- If a palletizer's hoist fails, this sliding piece catches the carriage on a toothed rack fixed to the column.
- Datum: the mouth of its housing, facing the rack.
- Housing: square hole, 25 x 25 mm, 75 mm deep. At its rear an air cylinder's rod, with an M8 thread 14 mm long, reaches 7 mm into the hole when withdrawn.
- Stroke: 15 mm. Withdrawn, nothing may stand out of the mouth.
- Rack: tooth tips 5 mm from the mouth, teeth 12 mm deep and 15 mm wide, pitch 25 mm, flat on top and sloped below.
- Load: 40 kN upwards from a tooth.
- A rising carriage must push it back by itself.
- Indoor, lightly greased; 40 a year.

Thrown out by 15 mm, the bolt overlaps a tooth by 10 mm. The 40 kN then presses on 10 x 15 mm, or 267 MPa, so the nose is induction-hardened and the steel is 42CrMo4.

The load's middle lies 10 mm outside the housing. That bends the bolt by 400 N·m at the mouth, about 160 MPa on a section 24.9 mm wide and 24.4 mm high.

Square bar suits the hole and cannot turn in it. It also goes in upside down, though, and then its ramp would slide off the teeth and let the carriage fall. So each lock is checked once it is on the carriage, before anyone relies on it: with the bolt out, the flat must be below and the ramp above. Its sides are ground to 24.9 mm, for 0.1 mm of play. The ramp is sawn at 35° to the nose's face, over a 3 mm land. It meets the teeth's sloped undersides, and a rising carriage cams the bolt back.

At 68 mm it fills the hole up to the rod when withdrawn, and 53 mm stay guided when it is out. An M8 thread, 17 mm deep, takes the rod.

CAD program (CadQuery, mm):

```python
"""Lock bolt."""

import math
import cadquery as cq

PITCH = {4: 0.7, 5: 0.8, 6: 1.0, 8: 1.25, 10: 1.5, 12: 1.75, 16: 2.0}  # ISO 261 coarse
DRILL_POINT = math.tan(math.radians(31))  # the cone of a 118 degree drill, in radii
LOCK_SQUARE, LOCK_PLAY, LOCK_BOLT_L, LOCK_RAMP = 25, 0.1, 68, 35
TIP_LAND = 3


def half(size):
    return -size / 2, size / 2


def tap(size, start, depth):
    """A blind thread, with the tap drill's hole three pitches deeper."""
    pitch = PITCH[size]
    core, end = round(size - pitch, 1) / 2, depth + 3 * pitch
    profile = [(0, 0), (size / 2, 0), (size / 2, depth), (core, depth), (core, end), (0, end + core * DRILL_POINT)]
    return (
        cq.Workplane("XY")
        .polyline([(r, start - y) for r, y in profile])
        .close()
        .revolve(360, (0, 0, 0), (0, 1, 0))
    )


LOCK_BOLT_W = LOCK_SQUARE - LOCK_PLAY


def make_lock_bolt():  # its flat underside lands on a tooth; its ramp lets the carriage rise
    low, top = half(LOCK_BOLT_W)
    heel = (LOCK_BOLT_W - TIP_LAND) * math.tan(math.radians(LOCK_RAMP))
    return (
        cq.Workplane("YZ")
        .polyline([(0, low), (LOCK_BOLT_L, low), (LOCK_BOLT_L, top), (heel, top), (0, low + TIP_LAND)])
        .close()
        .extrude(LOCK_BOLT_W / 2, both=True)
        .cut(tap(8, LOCK_BOLT_L, 17))
    )


result = make_lock_bolt()
```
